Behind the service opening in a serving robot's rear cover sits a frame that seats the hatch. It also takes the cover's two lower fixings. Measure from the opening's centre.

- Cover: 3 mm ABS, curved both ways and leaning 11° forward here; the opening is 130 mm wide and 120 mm high with 12 mm corners.
- Hatch: flat back, 11 mm below the outer skin and leaning with it, held by four M4 screws square to it, 54 mm to each side and 49 mm up and down along the slope. They are undone at every service.
- Switches on the hatch need a free passage of 85 × 75 mm.
- Cover fixings: two M5 screws, 84 mm down and 55 mm to each side, driven from behind into a metal flange that stands about 23 mm inside the cover.
- Load at these: half of a 3 kg cover and a 50 N push.
- Apart from these two screws, no fixing of this part may show on the cover. 100 a year.

One side of this part must follow a doubly curved skin and the other must be flat. Printed PA12 gives both without a tool, which suits 100 a year.

The frame reaches 11 mm beyond the opening all round and is bonded to the inside of the cover, so no further fixing shows. Its outer face copies the cover with 0.1 mm left for glue. The hatch's seat is 11 mm below the skin and 9 mm thick, with holes for heat-set M4 inserts, as threads cut in nylon would wear with each service. The passage is 90 × 96 mm.

A block 136 mm wide grows from the lower edge and fills the space back to the flange. The M5 screws pass through it, their heads sunk in 11 mm bores. They clamp 11 mm of solid nylon against the flange, not the thin ABS, so tightening them doesn't pull the cover in.

The model, in build123d:

```python
"""Hatch frame. Bonded behind the opening: it seats the hatch and takes the shell's two lower screws.

The origin is on the floor, midway between the robot's drive wheels; x points forward, y left and z up.
The opening's centre lies on the outer skin at x = -237, y = 0, z = 532.
"""

import functools
import math
from build123d import *

FRONT, REAR = 1, -1
LEFT, RIGHT = 1, -1
SIDES = (LEFT, RIGHT)
ON = (Align.CENTER, Align.CENTER, Align.MIN)
UNDER = (Align.CENTER, Align.CENTER, Align.MAX)
UP = (0, 0, 1)
BEHIND = (-1, 0, 0)
CLEAR = {3: 3.4, 4: 4.5, 5: 5.5, 6: 6.6, 8: 9}  # clearance holes, ISO 273
INSERT = {4: (5, 6), 5: (6, 8)}  # heat-set inserts: hole, length


def pairs(*points):
    """Each point on the left, then on the right."""
    return [(x, side * y) for x, y in points for side in SIDES]


WALL = 3
BOND = 0.1  # glue line; a gap-filling acrylic takes up what the formed shells stray
DRAFT = 3
BODY = [
    (154, -231, 214, 194, 35, 5.2, 2.1),
    (178, -230, 215, 193, 35, 5.2, 2.1),
    (196, -226, 217, 188, 35, 5.1, 2.1),
    (230, -238, 221, 197, 35, 5, 2.1),
    (300, -249, 223, 205, 35, 4.6, 2.1),
    (370, -252, 220, 210, 34, 4.1, 2.1),
    (460, -248, 206, 208, 17, 3.5, 2.1),
    (560, -232, 169, 194, -17, 3, 2.1),
    (640, -213, 122, 171, -49, 2.7, 2.1),
    (690, -197, 82, 151, -64, 2.6, 2.1),
    (705, -194, 72, 147, -67, 2.6, 2.1),
    (722, -204, 72, 155, -70, 2.8, 2.1),
    (755, -217, 70, 168, -72, 3, 2.2),
    (805, -220, 60, 173, -66, 3, 2.3),
    (866, -216, 41, 166, -56, 3, 2.3),
    (930, -208, 26, 151, -53, 3, 2.2),
    (985, -199, 12, 133, -53, 3.1, 2.1),
    (1030, -188, -2, 115, -53, 3.3, 2),
    (1052, -179, -9, 103, -53, 3.3, 2),
    (1063, -167, -14, 88, -53, 3, 2),
    (1072, -147, -19, 67, -53, 2.6, 2),
    (1084, -120, -26, 39, -53, 2.2, 2),
]
BODY_LEVELS = [154, 166, *range(174, 223, 6), *range(234, 670, 20), 668, *range(680, 746, 7), *range(754, 1030, 17), 1037, 1045, 1051, 1056, 1060, 1063, 1066, 1069, 1072, 1075, 1078]  # closer at cove, waist and shoulder
PARTING = {FRONT: -90, REAR: 52}  # each half's solid runs on past the seam to this plane
BLOCK_H = 32  # this part's block is 4 lower; a bonding jig holds the shell by its seam, and this part where the flange wants it
LOWER_FIX_Z = 448
LOWER_FIX_Y = 55
FIX_BORE, FIX_GRIP = 11, 13  # the rear screws lie sunk in the shell, and clamp so much of block and sheet
HATCH_Z, HATCH_W, HATCH_H = 532, 130, 120  # service hatch
OPENING_R = 12
HATCH_BACK = 11
HATCH_SCREWS = pairs((49, 54), (-49, 54))
SHELF_T = 2
POWER_BACK = -222


def at(point, z_dir=UP, x_dir=None):
    return (Plane(point, x_dir, z_dir) if x_dir else Plane(point, z_dir=z_dir)).location


def body_row(z):
    """The body's section at any height, on curves that pass through the rows and never overshoot them."""
    k = min(max(sum(row[0] <= z for row in BODY) - 1, 0), len(BODY) - 2)
    step = BODY[k + 1][0] - BODY[k][0]
    t, row = (z - BODY[k][0]) / step, []
    for i in range(1, 7):
        before, now, after = ((BODY[j + 1][i] - BODY[j][i]) / (BODY[j + 1][0] - BODY[j][0]) for j in (max(k - 1, 0), k, min(k + 1, len(BODY) - 2)))
        p, q = (2 * a * now / (a + now) if a * now > 0 else 0 for a in (before, after))
        row.append(BODY[k][i] + step * (now * t * t * (3 - 2 * t) + p * t * (1 - t) ** 2 + q * t * t * (t - 1)))
    return row


def skin_point(half, z, angle):
    """A point of the front or rear half; angle is 0 on the centre line, 90 at the left seam and -90 at the right one."""
    back, front, width, seam, *fullness = body_row(z)
    depth, n = (front - seam, fullness[1]) if half == FRONT else (seam - back, fullness[0])
    c, s = math.cos(math.radians(angle)), math.sin(math.radians(angle))
    r = (abs(c) ** n + abs(s) ** n) ** (-1 / n)
    return Vector(seam + half * depth * r * c, (width - depth * r * c * math.tan(math.radians(DRAFT))) * r * s, z)


def skin_normal(half, z, angle):
    along = skin_point(half, z, angle + 0.1) - skin_point(half, z, angle - 0.1)
    return along.cross(skin_point(half, z + 0.1, angle) - skin_point(half, z - 0.1, angle)).normalized() * half


def under_skin(half, z, angle, depth):
    """The point at height z that lies depth under the skin."""
    above = z
    for _ in range(4 if depth else 0):
        above = z + depth * skin_normal(half, above, angle).Z
    point = skin_point(half, above, angle) - skin_normal(half, above, angle) * depth
    return Vector(point.X, point.Y, z)


def on_skin(half, z, angle=0):
    """A frame on the skin: z points out of it, x up along it."""
    normal = skin_normal(half, z, angle)
    return at(skin_point(half, z, angle), normal, Vector(UP) - normal * normal.Z)


def body_section(half, z, depth):
    """Half a section, carried on past the seam at its draft."""
    points = [under_skin(half, z, angle, depth) for angle in range(-90, 91, 9)]
    x = PARTING[half] - half * depth
    feet = [Vector(x, p.Y + side * abs(p.X - x) * math.tan(math.radians(DRAFT)), z) for p, side in ((points[0], RIGHT), (points[-1], LEFT))]
    return Wire([Edge.make_line(feet[0], points[0]), Edge.make_spline(points, parameters=list(range(len(points)))), Edge.make_line(points[-1], feet[1]), Edge.make_line(feet[1], feet[0])])


@functools.cache
def body(half, depth):
    """The front or rear half of the body as a solid, depth under the skin."""
    return Solid.make_loft([body_section(half, z, depth) for z in BODY_LEVELS])


def back_window(z, width, height, grow=0):
    """A rounded opening through the back, cut square to the parting."""
    with BuildPart() as window:
        with BuildSketch(Plane.YZ.offset(-300)):
            with Locations((0, z)):
                RectangleRounded(width + 2 * grow, height + 2 * grow, OPENING_R + grow)
        extrude(amount=160)
    return window.part


def rear_screw_ways(x, y, z, sheet):
    with BuildPart() as ways:
        with Locations(*(at((x, side * y, z), BEHIND) for side in SIDES)):
            Cylinder(CLEAR[5] / 2, 2 * FIX_GRIP + 2)
            with Locations((0, 0, FIX_GRIP - sheet)):
                Cylinder(FIX_BORE / 2, 40, align=ON)
    return ways.part


HATCH = on_skin(REAR, HATCH_Z)

with BuildPart() as part:
    add(back_window(HATCH_Z, HATCH_W, HATCH_H, 11))
    with Locations(HATCH * Pos(0, 0, -HATCH_BACK - 9)):
        Box(200, 200, 60, align=ON, mode=Mode.INTERSECT)
    with BuildSketch(Plane.YZ.offset(POWER_BACK)):
        with Locations((0, LOWER_FIX_Z + 3)):
            RectangleRounded(2 * LOWER_FIX_Y + 26, BLOCK_H - 4, 5)
    extrude(amount=-60)
    add(body(REAR, WALL + BOND), mode=Mode.INTERSECT)
    add(back_window(HATCH_Z, HATCH_W, HATCH_H) & HATCH * Pos(0, 0, -HATCH_BACK) * Solid.make_box(200, 200, 40, Plane((-100, -100, 0))), mode=Mode.SUBTRACT)
    add(back_window(HATCH_Z, HATCH_W - 40, HATCH_H - 24), mode=Mode.SUBTRACT)
    with Locations(*(HATCH * Pos(x, y, -HATCH_BACK) for x, y in HATCH_SCREWS)):
        Cylinder(INSERT[4][0] / 2, 12, align=UNDER, mode=Mode.SUBTRACT)
    add(rear_screw_ways(POWER_BACK, LOWER_FIX_Y, LOWER_FIX_Z, SHELF_T), mode=Mode.SUBTRACT)

result = part.part
```
